We need the neutral contact of a three-phase twist-lock plug, which also keys the plug so that it enters its socket one way only. Datum: the plug's face and axis; widths from the contact's centre line.

Socket side: curved, 1.78 mm thick, outside radius 13.2 mm, 24.5 mm long; −2.5 to +3.2 mm wide up to 9 mm, then −2.5 to +5.7 mm; a 3.2 mm hole at +0.3 mm, 17 mm out. The key stands at the negative edge, not beyond −5.7 mm, from 10.2 to 21.2 mm out, and reaches in to 9.1 mm from the axis. Of these sizes only the thickness is taken from NEMA WD 6; the others are estimates, to be checked against its L21-30P before tooling.

Plug side: an 11.5 mm slot through a 3 mm plate, whose back takes 33 N of forward pull; then a flat tail, outer face at 13.2 mm, centred at +2.0 mm, in a 5.0 mm wide clamp (2.1 kN on stranded wire, 11 to 21 mm back), ending at 23 mm in a tapered seat 4.55 x 1.73 mm at its bottom.

30 A continuous. Yearly need: 100,000.

The key could be a separate piece, but it has the blade's thickness and joins its edge, so I bend it from the same blank. The part is C260 brass strip, 1.78 mm thick, blanked flat with the key as an 11 mm long ear. Forming curves the blade and turns the ear inward round an inside radius of 1.5 mm, about 0.8 of the thickness, with a short straight end.

The neck is 5.7 × 1.78 = 10.1 mm², which gives 3.0 A/mm² at 30 A. The 4.6 mm tail is the tightest place: two grooves 0.2 mm deep, which hold the strands, leave 7.3 mm² and 4.1 A/mm².

The root is 11.4 mm wide and fills the slot. A half-sheared lug behind it, 5 mm wide and 0.7 mm high, bears on the plate's back and takes the 33 N at about 13 MPa. The tip is coined 0.2 mm thinner on both faces so that it finds the socket.

The part in FreeCAD (millimetres):

```python
"""Neutral blade."""

import FreeCAD as App
import Part
from FreeCAD import Vector
from math import cos, radians, sin

PLAY = 0.2
BLADE_T = 1.78
BLADE_R = 13.2
NEUTRAL_L = 24.5
LOCK_Z = 9
DETENT_D = 3.2
COIN, COIN_L, BEND_R, FORM_W = 0.2, 1.3, 1.5, 17.4
NEUTRAL = dict(root=5.7, neck=(-2.5, 3.2), head=(-2.5, 5.7), tip=NEUTRAL_L, detent=(0.3, 17), aside=2, key=(10.2, 21.2))
TAB_FROM, TAB_TO, TAB_LEG = 13, 80, 0.8  # the neutral's key tab: angles of its bend, straight end
TAB_END = (BLADE_R - BLADE_T - BEND_R) * cos(radians(TAB_FROM)) + BEND_R * cos(radians(TAB_TO)) - TAB_LEG
FACE_T = 3
TAIL_W, TAIL_END, TERMINAL_Z, ROOT_Z, TAIL_Z, FLAT_Z = 4.6, -23, -16, -3.4, -7.2, -10.5
LUG_W, LUG_L, LUG_H = 5, 1.4, 0.7  # half-sheared from each blade, to take the pull behind the face
SERRATIONS, SERRATION_W = (-3, 3), 0.8  # grooves in the tails that grip the strands
EDGE_R = 0.3


def polar(r, angle, z=0):
    return Vector(r * cos(radians(angle)), r * sin(radians(angle)), z)


def edges_along_x(shape):
    return [e for e in shape.Edges if e.BoundBox.XLength > 0.1]


def blade_section(z, depth, key=False):
    """All that lies under the blade's curve, at that depth from its inner face."""
    r = BLADE_R - BLADE_T + depth
    side = FORM_W / 2
    edge = (r * r - side * side) ** 0.5
    start = Vector(edge, side, z)
    if key:
        bend_r = BEND_R + depth
        bend_start = polar(r, -TAB_FROM, z)
        centre = polar(r - bend_r, -TAB_FROM, z)
        bend_mid = centre + polar(bend_r, -(TAB_FROM + TAB_TO) / 2)
        bend_end = centre + polar(bend_r, -TAB_TO)
        leg_end = bend_end + polar(4, -TAB_TO - 90)
        curves = [
            Part.Arc(start, Vector(r, 0, z), bend_start).toShape(),
            Part.Arc(bend_start, bend_mid, bend_end).toShape(),
        ]
        points = [bend_end, leg_end, Vector(0, leg_end.y, z)]
    else:
        end = Vector(edge, -side, z)
        curves = [Part.Arc(start, Vector(r, 0, z), end).toShape()]
        points = [end, Vector(0, -side, z)]
    lines = Part.makePolygon(points + [Vector(0, side, z), start])
    return Part.Wire(curves + lines.Edges)


def blade_form(depth):
    """All that lies under a blade: curved in front, flattened toward the tail."""
    r = BLADE_R - BLADE_T + depth
    side = FORM_W / 2
    root = blade_section(ROOT_Z - 1, depth)
    flat_end = Part.makePolygon([
        Vector(r, side, FLAT_Z),
        Vector(r, -side, FLAT_Z),
        Vector(0, -side, FLAT_Z),
        Vector(0, side, FLAT_Z),
        Vector(r, side, FLAT_Z),
    ])
    form = Part.makeLoft([root, flat_end], True, False)
    flat = Part.makeBox(r, FORM_W, FLAT_Z - TAIL_END + 4, Vector(0, -side, TAIL_END - 4))
    curved = Part.Face(root).extrude(Vector(0, 0, LOCK_Z / 2 - ROOT_Z + 1))
    keyed = Part.Face(blade_section(LOCK_Z / 2, depth, key=True)).extrude(Vector(0, 0, NEUTRAL_L))
    return form.multiFuse([flat, curved, keyed]).removeSplitter()


def blade_outline(root, neck, head, tip, detent, aside, key):
    """A blade seen from outside: x across it, y along the plug."""
    left, right = aside - TAIL_W / 2, aside + TAIL_W / 2
    points = [
        (left, TAIL_END),
        (right, TAIL_END),
        (right, TAIL_Z),
        (root, ROOT_Z),
        (root, 0),
        (neck[1], 0),
        (neck[1], LOCK_Z),
        (head[1], LOCK_Z),
        (head[1], tip),
        (head[0], tip),
        (head[0], key[1]),
        (-root - 1, key[1]),
        (-root - 1, key[0]),
        (neck[0], key[0]),
        (neck[0], 0),
        (-root, 0),
        (-root, ROOT_Z),
        (left, TAIL_Z),
    ]
    wire = Part.makePolygon([Vector(TAB_END, x, y) for x, y in points + points[:1]])
    outline = Part.Face(wire).extrude(Vector(BLADE_R, 0, 0))
    outline = outline.makeFillet(0.6, [e for e in edges_along_x(outline) if e.BoundBox.ZMax < tip - 0.1])
    outline = outline.makeFillet(1.3, [e for e in edges_along_x(outline) if e.BoundBox.ZMin > tip - 0.1])
    hole = Part.makeCylinder(DETENT_D / 2, BLADE_R, Vector(TAB_END, *detent), Vector(1, 0, 0))
    return outline.cut(hole)


def coining(tip, aside, **_):
    """What the die presses out of a blade: a lead-in on both faces of its end, and the tail's serrations."""
    coins = []
    for r, coin in ((BLADE_R, COIN), (BLADE_R - BLADE_T, -COIN)):
        profile = Part.makePolygon([
            Vector(0, -(r + coin), tip - 2 * COIN_L),
            Vector(0, -(r + coin), tip + COIN_L),
            Vector(0, -(r - 2 * coin), tip + COIN_L),
            Vector(0, -(r + coin), tip - 2 * COIN_L),
        ])
        coins.append(Part.Face(profile).revolve(Vector(0, 0, 0), Vector(0, 0, 1), 180))
    for z in SERRATIONS:
        width = TAIL_W + PLAY
        corner = Vector(BLADE_R - BLADE_T - COIN, aside - width / 2, TERMINAL_Z + z - SERRATION_W / 2)
        coins.append(Part.makeBox(2 * COIN, width, SERRATION_W, corner))
    return Part.makeCompound(coins)


def lug(depth):
    """The lug on a blade's inner face, or the pit behind it."""
    corner = Vector(BLADE_R - BLADE_T + depth - LUG_H, -LUG_W / 2, -FACE_T - LUG_L)
    block = Part.makeBox(LUG_H + PLAY, LUG_W, LUG_L, corner)
    return block.makeFillet(EDGE_R, edges_along_x(block))


result = (
    blade_form(BLADE_T)
    .common(blade_outline(**NEUTRAL))  # edges lie along the press stroke
    .cut(blade_form(0))
    .cut(coining(**NEUTRAL))
    .fuse(lug(0))
    .cut(lug(BLADE_T))
    .removeSplitter()
)
Part.show(result)
```
